This part carries the lower pivot pin of an incubator's steel door and, with it, the door's weight.

Datum in mm: x from the cabinet's centre, y = 0 at the frame's front face and negative forward, z from the floor.

- The pin's axis is at x = 309, y = -25. Its end is 13.04 in diameter and is pressed in from above.
- The door's bearing rests on this part at z = 230.5.
- The frame has three M5 threads at z = 211, x = 266, 288 and 310.
- A removable cover below the door has its top at z = 224. It is cut away only from x = 249 to 323 and y = -14 to 0; farther forward, this part must pass above it.
- Load: 137 N down, and 57 N sideways or backward as the door swings.
- The door's height must be adjustable by about 0.5 each way.
- Indoors, damp cloths. 1,000 a year.

The cover leaves 6.5 mm of height for the arm, and the pin wants a deep seat. Plate of 5 mm S235 suits both, with 1.5 mm left above the cover. It is laser-cut, folded once into an angle, then reamed 13 mm for the pin and zinc plated.

The angle is 70 mm wide, from x = 251 to 321, to span the three screws. The bending moment is 137 N x 25 mm = 3.4 N m. Across the three screw holes 52 x 5 mm of section is left, which gives 16 MPa. S235 yields at 235 MPa, so the angle is amply strong.

The upright leg runs down to z = 165. Its heel presses on the frame 46 mm below the screws, so from the door's weight the three together feel a pull of only 3.4/0.046 = 74 N. The screw holes are 6 mm for M5, which gives 0.5 mm of adjustment each way. The arm's front corners are rounded 6 mm.

CAD program (build123d, mm):

```python
"""Hinge bracket."""

from itertools import pairwise
from build123d import *

TOP = 986
DOOR_BOTTOM = 232
PIVOT_X, PIVOT_Y, HINGE_T = 309, -25, 5
HINGE_SPAN, HINGE_HEEL = (PIVOT_X - 58, PIVOT_X + 12), 165  # the bracket's two ends in x, and the z of its heel
PIN_SEAT = 13
BUSH_FLANGE = 1.5
UP = (0, 0, 0)
DOWN = (0, 180, 0)
FORE = (90, 0, 0)
STAND = (Align.CENTER, Align.CENTER, Align.MIN)


def at(x, y, z, turn=UP):
    return Location((x, y, z), turn)


def along(places, z, turn=UP):
    return [place * at(0, 0, z, turn) for place in places]


BRACKET_SCREWS = [at(x, 0, 211, FORE) for x in (266, 288, 310)]
PINS = [at(PIVOT_X, PIVOT_Y, DOOR_BOTTOM - BUSH_FLANGE), at(PIVOT_X, PIVOT_Y, TOP, DOWN)]


def rod(d, z0, z1, places=(Location(),), mode=Mode.ADD):
    with Locations(*along(places, z0)):
        Cylinder(d / 2, z1 - z0, align=STAND, mode=mode)


def holes(places, d, reach=6):
    rod(d, -reach, reach, places, Mode.SUBTRACT)


def fold(axis, points, t, start, end, r=None):
    """Sheet with square bends, from start to end along axis. The points follow one face, with the metal on their left."""
    plane, way = {"x": (Plane.YZ, (1, 0, 0)), "y": (Plane.XZ, (0, 1, 0)), "z": (Plane.XY, (0, 0, 1))}[axis]
    face, r = [Vector(p) for p in points], r or t
    left = [Vector(a.Y - b.Y, b.X - a.X).normalized() * t for a, b in pairwise(face)]
    back = [p + a + b for p, a, b in zip(face, [Vector(), *left], [*left, Vector()])]
    with BuildSketch(plane) as section:
        Polygon(*face, *back[::-1], align=None)
        for p, q, (a, b) in zip(face[1:], back[1:], pairwise(left)):
            for corner, radius in zip((q, p) if a.cross(b).Z > 0 else (p, q), (r, r + t)):
                fillet(section.vertices().sort_by_distance(corner)[0], radius)
    extrude(Pos(Vector(way) * start) * section.sketch, end - start, dir=way)


z = DOOR_BOTTOM - BUSH_FLANGE
with BuildPart() as bracket:
    fold("x", [(0, HINGE_HEEL), (0, z), (PIVOT_Y - 15, z)], HINGE_T, *HINGE_SPAN)
    fillet(bracket.edges().filter_by(Axis.Z).group_by(Axis.Y)[0], 6)
    holes(PINS, PIN_SEAT)
    holes(BRACKET_SCREWS, 6)  # wide enough to set the door's height

result = bracket.part
```
